A fogger's metering valve sets how much liquid the nozzles draw. This spindle shuts and meters it.

Datum: the edge of the seat, a 4.5 mm hole in brass; plus is up.
- Above the seat: a 6 mm bore to +10.2, with a 5 mm side outlet at +3.5.
- An M8 x 1.25 thread in the body, from +12.5 to +22.
- A gland nut with a stop face at +24.5, its top at +27 and a 6.2 mm hole.
- A stem seal: O-ring 3.5 x 1.5 mm in the 6 mm bore, above the outlet.
- A knob with a 5.94 mm bore, flat on one side 1.5 mm from the axis, from +28 to +34 when shut.

Requirements:
- Shut fully; open to 4.5 to 5 mm² within one turn, with flow rising evenly.
- Stop hard at both ends.
- About 7 kPa suction; disinfectants and insecticides.
- 10,000 a year.

With the body's 1.25 mm pitch, a lift of 1 mm takes 288°, inside one turn. The threaded collar ends at +23.5, so it meets the gland nut after exactly that lift. The seat is the other stop.

A 20° taper closes the seat's edge and meters the first half of the lift finely. A 70° point takes over for the second half, and the valve opens to about 4.7 mm². A single slender taper would open only about 2.4 mm² in 1 mm.

At the side outlet the spindle is waisted to 3.6 mm so that liquid can pass round it. Above, a groove 2 mm wide with a 3.6 mm root squeezes the O-ring by 20%. That keeps air out, and its friction holds the setting.

The 6 mm stem has a flat for the knob. The material is 303 stainless, which turns well and resists most of the liquids. Disinfectants with chlorine can pit it, so the valve must be flushed with water after each use. Point, seal land and thread are cut in one chucking, so they run true to each other.

The model, in OpenSCAD:

```openscad
// Needle, drawn shut. Its z runs up from 1.5 mm below the seat's edge.

$fn = 96;

WALL = 2.5;
SEAT_D = 4.5;
SEAT_Z = 1.5;
BORE_D = 6;
THREAD_Z = 14;
TAPER_ANGLE = 20;
POINT_ANGLE = 70;
TIP_R = 1;
TAPER_R = 2.4;
WAIST = [2.5, 6.5];
RING_Z = 9.5;
GROOVE_R = 1.8;
STEM_R = 3;
STEM_FLAT = 1.5;
HUB_H = 6;
STEM_TOP = 35.5;
LIFT = 1;
NEEDLE_PITCH = 1.25;
GLAND_TOP = 28.5;
TAPER_SLOPE = 1 / tan(TAPER_ANGLE / 2);
POINT_SLOPE = 1 / tan(POINT_ANGLE / 2);
// the slender taper meters the first half of the lift, the point the second
KNEE_R = SEAT_D / 2 - LIFT / 2 / TAPER_SLOPE;
KNEE_Z = SEAT_Z - LIFT / 2;
TIP_Z = KNEE_Z - (KNEE_R - TIP_R) * POINT_SLOPE;
NEEDLE_R = BORE_D / 2 - 0.05;
COLLAR_Z = THREAD_Z + 2.5 * NEEDLE_PITCH;  // the needle's thread stays clear of the tap's lead
COLLAR_TOP = GLAND_TOP - WALL - LIFT;

NEEDLE_FRONT = [
    [TIP_R, TIP_Z],
    [KNEE_R, KNEE_Z],
    [TAPER_R, KNEE_Z + (TAPER_R - KNEE_R) * TAPER_SLOPE],
    [TAPER_R, WAIST[1]],
    [NEEDLE_R, WAIST[1] + 1],
    [NEEDLE_R, COLLAR_Z],
    [3.3, COLLAR_Z],
    [4, COLLAR_Z + 0.7],
    [4, COLLAR_TOP]
];

module needle_profile() {
    difference() {
        polygon(concat(
            [[0, TIP_Z]],
            NEEDLE_FRONT,
            [
                [STEM_R, COLLAR_TOP],
                [STEM_R, STEM_TOP - 0.5],
                [STEM_R - 0.5, STEM_TOP],
                [0, STEM_TOP]
            ]
        ));
        for (groove = [WAIST, [RING_Z - 1, RING_Z + 1]])
            translate([GROOVE_R, groove[0]])
                square([BORE_D - GROOVE_R, groove[1] - groove[0]]);
    }
}

module flat() {
    translate([-STEM_FLAT - STEM_R, -STEM_R, STEM_TOP - HUB_H - 0.5])
        cube([STEM_R, 2 * STEM_R, 2 * HUB_H]);
}

module needle() {
    difference() {
        rotate_extrude() needle_profile();
        flat();
    }
}

needle();
```
